- Right wall of a suction duct between a dredging hood's grate and a slurry pump.
- Datum: pump axis, the duct's centre line, and the underside of its 4 mm floor.
- Front: hood of 125 mm radius, axis 326 ahead and 121 up. The grate is 214 mm wide.
- Top: deck underside at 88 up; from 133 ahead it rises forward at 30°, with a 25 mm bend radius.
- Rear: the floor curls up to the deck with a 44 mm outside radius, ending 48 behind the pump axis.
- Outside: a lift arm's inner face at 116.5 from the centre line.
- Pump inlet 84 mm. Its foot screws have 13 mm heads under the deck, 24 ahead and behind, 68 from the centre line; they must stay outside the duct.
- Up to 1 bar of suction if the grate blocks. Stones to 25 mm.
- 50 pieces yearly.

At the hood the duct must be wider than the grate; at the pump it must pass inside the foot screws. One 4 mm stainless 304 plate with two opposite bends does both, and its ends can be laser cut to the hood and the curled floor.

The front part lies against the lift arm, with its inner face 112.5 mm from the centre line. That leaves 5.5 mm beside the grate. From 118 mm ahead of the pump axis the wall slants in at 35°, then runs straight at 52 mm. Its outer face is then at 56 mm, and the screw heads begin at 61.5 mm.

Both bends have a 6 mm inside radius. The wall covers the floor's edge, so the weld runs along an outside corner. For a 100 mm free span at 1 bar, bending is about 0.75 × 0.1 × 100² / 4² = 47 MPa.

CAD program (FreeCAD, mm):

```python
"""Right duct side. x runs to the rear and +y to the right; the pump axis is at x = 438, y = 0, and the underside of the duct's floor at z = 24."""

import math
import FreeCAD as App
import Part
from FreeCAD import Vector

AUGER_X, AUGER_Z = 112, 145
HOOD_R = 125
ARM_Y = 124
ARM_T = 15
PUMP_DECK_Z = 122
PUMP_DECK_T = 10
DECK_KNEE, DECK_RISE, DECK_BEND = 305, 30, 15  # its front is bent up, and meets the hood above the grate
DUCT_HALF, DUCT_T, DUCT_Z = 52, 4, 24  # from the grate to the pump's inlet
DUCT_KNEE, DUCT_SLANT, DUCT_BEND = 320, 35, 6  # it starts as wide as the arms allow, and narrows from here
DUCT_END = 486
DUCT_R = 40


def polar(r, degrees, centre=(0, 0)):
    return centre[0] + r * math.cos(math.radians(degrees)), centre[1] + r * math.sin(math.radians(degrees))


def on_hood(z):
    """The x at which the back of the hood passes the height z."""
    return AUGER_X + math.sqrt(HOOD_R ** 2 - (z - AUGER_Z) ** 2)


def rounded(corners):
    """A face in the XY plane through the corners (x, y, radius)."""
    points = [Vector(x, y, 0) for x, y, r in corners]
    bends = []
    for i, (x, y, r) in enumerate(corners):
        p = points[i]
        if r == 0:
            bends.append((p, p, p))
            continue
        a = (points[i - 1] - p).normalize()
        b = (points[(i + 1) % len(points)] - p).normalize()
        half = a.getAngle(b) / 2
        reach = r / math.tan(half)
        middle = p + (a + b).normalize() * (r / math.sin(half) - r)
        bends.append((p + a * reach, middle, p + b * reach))
    edges = []
    for i, (first, middle, last) in enumerate(bends):
        if corners[i][2] > 0:
            edges.append(Part.Arc(first, middle, last).toShape())
        edges.append(Part.LineSegment(last, bends[(i + 1) % len(bends)][0]).toShape())
    return Part.Face(Part.Wire(edges))


DUCT_TOP, DUCT_FROM = PUMP_DECK_Z - PUMP_DECK_T, on_hood(DUCT_Z + DUCT_T)
DUCT_MOUTH = ARM_Y - ARM_T / 2 - DUCT_T
DUCT_THROAT = DUCT_KNEE + (DUCT_MOUTH - DUCT_HALF) / math.tan(math.radians(DUCT_SLANT))


def deck_reach():
    """The length of the pump deck's sloping underside, from its knee to the hood."""
    to_axis, slope = Vector(AUGER_X - DECK_KNEE, AUGER_Z - DUCT_TOP, 0), Vector(*polar(1, 180 - DECK_RISE), 0)
    return to_axis.dot(slope) - math.sqrt(HOOD_R ** 2 - to_axis.cross(slope).Length ** 2)


def duct_plan(off=0, start=AUGER_X, end=DUCT_END):
    """The right edge of the duct from above, that far outside its inner face, as corners (x, y, radius)."""
    shift = off * math.tan(math.radians(DUCT_SLANT / 2))
    knee, throat = (DUCT_KNEE + shift, DUCT_MOUTH + off), (DUCT_THROAT + shift, DUCT_HALF + off)
    return [
        (start, knee[1], 0),
        (*knee, DUCT_BEND + off),
        (*throat, DUCT_BEND + DUCT_T - off),
        (end, throat[1], 0),
    ]


def duct_profile(end=DUCT_END):
    """The duct from the side, below the pump deck."""
    knee = (DECK_KNEE, DUCT_TOP)
    brow = polar(deck_reach() + 10, 180 - DECK_RISE, knee)
    face = rounded([
        (DUCT_FROM - 2, DUCT_Z, 0),
        (end, DUCT_Z, DUCT_R + DUCT_T),
        (end, DUCT_TOP, 0),
        (*knee, DECK_BEND + PUMP_DECK_T),
        (*brow, 0),
        (DUCT_FROM - 2, brow[1], 0),
    ])
    return face.rotated(Vector(0, 0, 0), Vector(1, 0, 0), 90)


plate = rounded(duct_plan() + duct_plan(DUCT_T)[::-1]).extrude(Vector(0, 0, AUGER_Z + HOOD_R))
plate = plate.common(duct_profile().extrude(Vector(0, ARM_Y, 0)))
hood = Part.makeCylinder(HOOD_R, ARM_Y, Vector(AUGER_X, 0, AUGER_Z), Vector(0, 1, 0))

result = plate.cut(hood)
Part.show(result)
```
